A toy quadcopter's rotor turns at up to 7,000 rpm on a shaft of which 400,000 a year are needed. Take the underside of its gear wheel as zero. The wheel's hub has a 2.01 mm bore and is 5.7 mm long. Two bronze bushes with 2 mm bores lie at 6.15 to 8.15 mm and at 19.9 to 21.9 mm. Above them a plastic propeller driver is pressed on from the top; its bore narrows from 2.01 to 1.97 mm up to about 23.8 mm, then 1.66 mm up to 32.9 mm. The pod's floor is 1.8 mm below zero. The shaft carries 4.6 mN m and 0.37 N of lift, and must not bend when the propeller's hub is pushed sideways with 10 N at 40 mm.

The push sets the steel. At the step below the driver's narrow bore it gives 10 N x 16 mm = 160 N mm, and on a 1.66 mm core that is about 360 MPa. Boron steel wire, hardened after forming, stands it; even bolt class 8.8 yields only at 640 MPa.

At this volume the shaft is cold headed: one blow reduces the tip, the next upsets a 3.2 mm head, 0.7 mm thick, on which the wheel sits. The wheel's seat is knurled to 2.05 mm and the driver's to 1.7 mm over 4 mm, both while the steel is soft. The journal between them is ground to 1.95 mm after hardening, which leaves 0.05 mm in the bushes and lets the wheel slide over it to its seat. The tip runs on plain to 32.7 mm, to stiffen the driver from inside.

CAD program (CadQuery, mm):

```python
"""Rotor shaft. It is drawn with z = 0 at the wheel's underside; the heights in capitals count from the craft's floor, 21.9 mm lower."""

import cadquery as cq

WALL = 0.9
BOSS_TOP = 43.8
BOSS_BOTTOM = 28.2
TOWER_TOP = 49
DISH_DEPTH = 0.2
LEAD_ROOM = 2.5
MOTOR_LENGTH = 20
TOWER_ROOF_Z = TOWER_TOP - DISH_DEPTH - WALL
MOTOR_TOP = TOWER_ROOF_Z - LEAD_ROOM
MOTOR_Z = MOTOR_TOP - MOTOR_LENGTH
PINION_Z = MOTOR_Z - 3.8
BUSH_LENGTH = 2
END_PLAY = 0.45
BUSH_Z = (BOSS_BOTTOM - 0.15, BOSS_TOP - BUSH_LENGTH)
GEAR_Z = PINION_Z + 0.3
GEAR_HUB_LENGTH = BUSH_Z[0] - END_PLAY - GEAR_Z
SHAFT_D, SHAFT_SEAT_D, SHAFT_HEAD_D, SHAFT_HEAD, SHAFT_TIP_D, SHAFT_KNURL = 1.95, 2.05, 3.2, 0.7, 1.7, 4
SHAFT_SHOULDER_Z, SHAFT_TOP = 46, 54.6  # the steel runs on up inside the driver
PRESS = 0.04


def turned(*profile):
    """A solid of revolution about z, from (r, z) corners."""
    return cq.Workplane("XZ").polyline(profile).close().revolve(360, (0, 0, 0), (0, 1, 0))


def shaft_profile(journal=SHAFT_D):
    """(r, z) from the head up: the wheel sits on the head, the driver on the shoulder of the tip."""
    shoulder, seat, r, tip = SHAFT_SHOULDER_Z - GEAR_Z, SHAFT_SEAT_D / 2, journal / 2, SHAFT_TIP_D / 2
    step, knurl, end, plain = GEAR_HUB_LENGTH - 0.3, shoulder + SHAFT_KNURL, SHAFT_TOP - GEAR_Z, tip - PRESS / 2
    return [(0, -SHAFT_HEAD), (SHAFT_HEAD_D / 2 - 0.2, -SHAFT_HEAD), (SHAFT_HEAD_D / 2, 0.2 - SHAFT_HEAD), (SHAFT_HEAD_D / 2, 0), (seat, 0), (seat, step), (r, step + 0.1),
            (r, shoulder - 2 * (r - tip)), (tip, shoulder), (tip, knurl), (plain, knurl + 0.1), (plain, end - 0.3), (plain - 0.2, end), (0, end)]


def make_rotor_shaft():
    """Knurled in the wheel's hub and in the driver's foot, hardened, and ground where it runs. Its plain tip stiffens the driver from inside."""
    return turned(*shaft_profile())


result = make_rotor_shaft()
```
